Between a lift's guide carriage and the horizontal arm that carries a microplate handler, one part has to join the two and also end the upward travel. From the centre of the carriage's vertical face, which is 34 mm wide and 61 mm high, the carriage has four M4 threads, 5 mm deep, on a 26 mm square; the arm's top lies 47 mm below, with two 5.5 mm holes at ±12 mm front to back, 5 mm out from the face; a cable-chain link, 18 mm wide with two 3.4 mm holes 14 mm apart vertically, is centred 10 mm below on the side away from the carriage; and at the top of the travel a 10 mm rubber bumper faces down 82 mm above, 5 mm out. A jam bends the joint with 25 N m away from the carriage's face or 53 N m front to back; yearly need 100, indoors.

All four neighbours lie on one upright plane, so the part is a plain block, 10 x 40 x 129 mm, milled from aluminium 6061-T6 and anodised.

Its length runs from the arm's top to the bumper: 47 + 82 = 129 mm. The upper end therefore serves as the lift's stop, with no extra piece.

The 10 mm thickness centres the arm's two M5 threads 5 mm from the carriage, with 2.5 mm of metal on either side. They go 12 mm up into the lower end. It also lets 14 mm long M4 screws reach 4 mm into the carriage's 5 mm threads.

The weakest section is at the lower pair of carriage holes. The jam gives 25,000 / 517 mm³ = 48 MPa across the thickness, or 53,000 / 1,900 mm³ = 28 MPa front to back. The chain's two M3 threads sit on the centreline, so the 18 mm link fits between the heads of the carriage screws.

CAD program (build123d, mm):

```python
"""Lift plate, in the machine's coordinates: the centre of the carriage's face is at (246, 85, 210), z is up and the carriage lies on the +x side."""

from build123d import *

UP = (0, 0, 1)
DOWN = (0, 0, -1)
LEFT = (-1, 0, 0)
ON = (Align.CENTER, Align.CENTER, Align.MIN)
PITCH = {2: 0.4, 2.5: 0.45, 3: 0.5, 4: 0.7, 5: 0.8, 6: 1, 8: 1.25, 10: 1.5, 12: 1.75, 16: 2}
CLEAR = {2: 2.4, 2.5: 2.9, 3: 3.4, 4: 4.5, 5: 5.5, 6: 6.6}


def grid(dx, dy, about=(0, 0)):
    return [(about[0] + i * dx / 2, about[1] + j * dy / 2) for i in (-1, 1) for j in (-1, 1)]


PAN_TOP = 126
CHASSIS_T = 12
DECK = PAN_TOP + CHASSIS_T
COLUMN = (283, 55)
COLUMN_SIZE = (20, 100, 627)
COLUMN_FACE = COLUMN[0] - COLUMN_SIZE[0] / 2
COLUMN_TOP = DECK + COLUMN_SIZE[2]
RAIL_Y = 85
CARRIAGE_Z = 210
RAIL_SEAT = (1, 15.5)
RAIL_X = COLUMN_FACE + RAIL_SEAT[0]
RAIL = dict(w=15, h=15, length=600, pitch=60, screw=4, seat=9.7, block=(61, 34, 28), holes=(26, 26), depth=5)  # profile rail, size 15
LIFT_RANGE = (-12, 470)
BUMPER_H = 3
ARM_Z = DECK + BUMPER_H - LIFT_RANGE[0]
ARM_T = 10
ARM_TOP = ARM_Z + ARM_T
UPRIGHT = (10, 40, COLUMN_TOP - BUMPER_H - LIFT_RANGE[1] - ARM_TOP)
UPRIGHT_X = RAIL_X - RAIL["block"][2] - UPRIGHT[0] / 2
UPRIGHT_SCREWS = [(UPRIGHT_X, RAIL_Y + y) for y in (-12, 12)]
CHAIN_Z = (425, 200)
CHAIN_PITCH = 14


def facing(origin, way):
    return Plane(origin, z_dir=way).location


def on_z(points, z, way=UP):
    return [facing((x, y, z), way) for x, y in points]


def on_x(points, x, way):
    return [facing((x, y, z), way) for y, z in points]


def holes(places, d, depth=None):
    with Locations(*places):
        Hole(d / 2, depth)


def tapped(places, d, depth):
    holes(places, d, depth)
    holes(places, round(d - PITCH[d], 2), depth + 2 * PITCH[d])


with BuildPart() as plate:
    with Locations((UPRIGHT_X, RAIL_Y, ARM_TOP)):
        Box(*UPRIGHT, align=ON)
    holes(on_x(grid(*RAIL["holes"], (RAIL_Y, CARRIAGE_Z)), UPRIGHT_X, LEFT), CLEAR[4])
    holes(on_x([(RAIL_Y, CHAIN_Z[1] + side * CHAIN_PITCH / 2) for side in (-1, 1)], UPRIGHT_X, LEFT), 3)
    tapped(on_z(UPRIGHT_SCREWS, ARM_TOP, DOWN), 5, 12)

result = plate.part
```
